We need the power button's cap for a floor robot, 200,000 a year. Datum: the front panel's top face, at the button's centre. The panel's opening has round ends, 43 x 22 mm at the top and 43.2 x 22.2 mm at its foot, and runs 5 mm deep through a collar; the cap must not come out through it. Below sits a latching switch, 8.5 mm square, its body's top at 5.5 mm down. Its 3.3 mm square stem ends 1.2 mm down when out, and travels 2.5 mm. The switch's own stop must end the travel both ways, or it won't latch. Two lamps, blue and red, stand 7 mm either side of the centre, 13.7 mm down. Their light should show through a power sign and nowhere else. The rest must match a rose-gold lid. Two posts leave 51 mm of length under the panel. A finger presses with about 2 N.

The cap has to be a window and a painted surface at once, so I mould it in clear PC and paint it from outside with the sign masked. The sign is sunk 0.4 mm, which gives the mask an edge and leaves 1.2 mm of clear floor. Its ring is 11 mm across, just inside the two lamps.

The body is 42.5 x 21.5 mm at its foot and leaves about 0.36 mm all round in the opening. A flange 1.2 mm thick, 45.4 x 24.4 mm, keeps it from coming out. It stays 0.5 mm below the collar, so the switch reaches its own stop first.

The top stands 0.4 mm proud, so a thumb finds it. Underneath, a square socket grips the stem with 0.04 mm of press. It is only 1.4 mm deep: fully pressed, it still clears the switch body by 0.4 mm.

The part in CadQuery (millimetres):

```python
"""Button cap. Clear plastic under rose paint. The floor of the power sign is left bare, as the window of both lamps.

x and y start at the button's centre, z at the floor: the panel's top face, the brief's datum, is at z = 65.
"""

import math
import cadquery as cq

RIB = 1.2
ROOT_R = 0.5  # inside edge under the top
DRAFT = 1.0
FINE_DRAFT = 0.6
BUTTON_L = 43
BUTTON_W = 22
BUTTON_TOP = 65.4
COLLAR_Z = 60
SIGN_R, SIGN_W, SIGN_DOT, SIGN_DEPTH = 5, 1, 1.7, 0.4  # the sign's floor is clear: both lamps shine through it
STEM = 3.3
BUTTON_SKIN = 1.6
BUTTON_PLAY = 0.5  # between the cap's flange and the panel's collar, so that the switch comes right out and latches again
FLANGE_Z = COLLAR_Z - BUTTON_PLAY


def lean(height, angle=DRAFT):
    return abs(height) * math.tan(math.radians(angle))


def stadium(grow, z0, z1, draft=DRAFT):
    """The button's outline, larger by grow all round at z0, narrowing toward z1."""
    end = grow - lean(z1 - z0, draft)
    return (
        cq.Workplane("XY", origin=(0, 0, z0))
        .slot2D(BUTTON_L + 2 * grow, BUTTON_W + 2 * grow)
        .workplane(offset=z1 - z0)
        .slot2D(BUTTON_L + 2 * end, BUTTON_W + 2 * end)
        .loft(ruled=True)
    )


under = BUTTON_TOP - BUTTON_SKIN
under_button = stadium(-1.6, FLANGE_Z - RIB, under).faces(">Z").edges().fillet(ROOT_R)

flange = (
    cq.Workplane("XY", origin=(0, 0, FLANGE_Z - RIB))
    .slot2D(BUTTON_L + 2 * 1.2, BUTTON_W + 2 * 1.2)
    .extrude(RIB)
)

socket_end = 2 * (2.7 - lean(1.9, FINE_DRAFT))
socket = (
    cq.Workplane("XY", origin=(0, 0, under - 1.4))
    .rect(socket_end, socket_end)
    .workplane(offset=1.9)
    .rect(5.4, 5.4)
    .loft(ruled=True)
)
stem = (
    cq.Workplane("XY", origin=(0, 0, under - 1.4))
    .rect(STEM - 0.04, STEM - 0.04)
    .extrude(1.4)
)

# the sunk power sign
sign_floor = cq.Workplane("XY", origin=(0, 0, BUTTON_TOP - SIGN_DEPTH))
sign = (
    sign_floor.circle(SIGN_R + SIGN_W / 2).circle(SIGN_R - SIGN_W / 2).extrude(SIGN_DEPTH)
    .cut(sign_floor.moveTo(0, -SIGN_R).rect(4.4, 4).extrude(SIGN_DEPTH))
    .union(sign_floor.moveTo(0, -3.2).slot2D(7.6, SIGN_W, 90).extrude(SIGN_DEPTH))
    .union(sign_floor.circle(SIGN_DOT / 2).extrude(SIGN_DEPTH))
)

result = (
    stadium(-0.25, FLANGE_Z, BUTTON_TOP)
    .faces(">Z").edges().fillet(0.7)
    .union(flange)
    .cut(under_button)
    .union(socket)
    .cut(stem)
    .cut(sign)
)
```
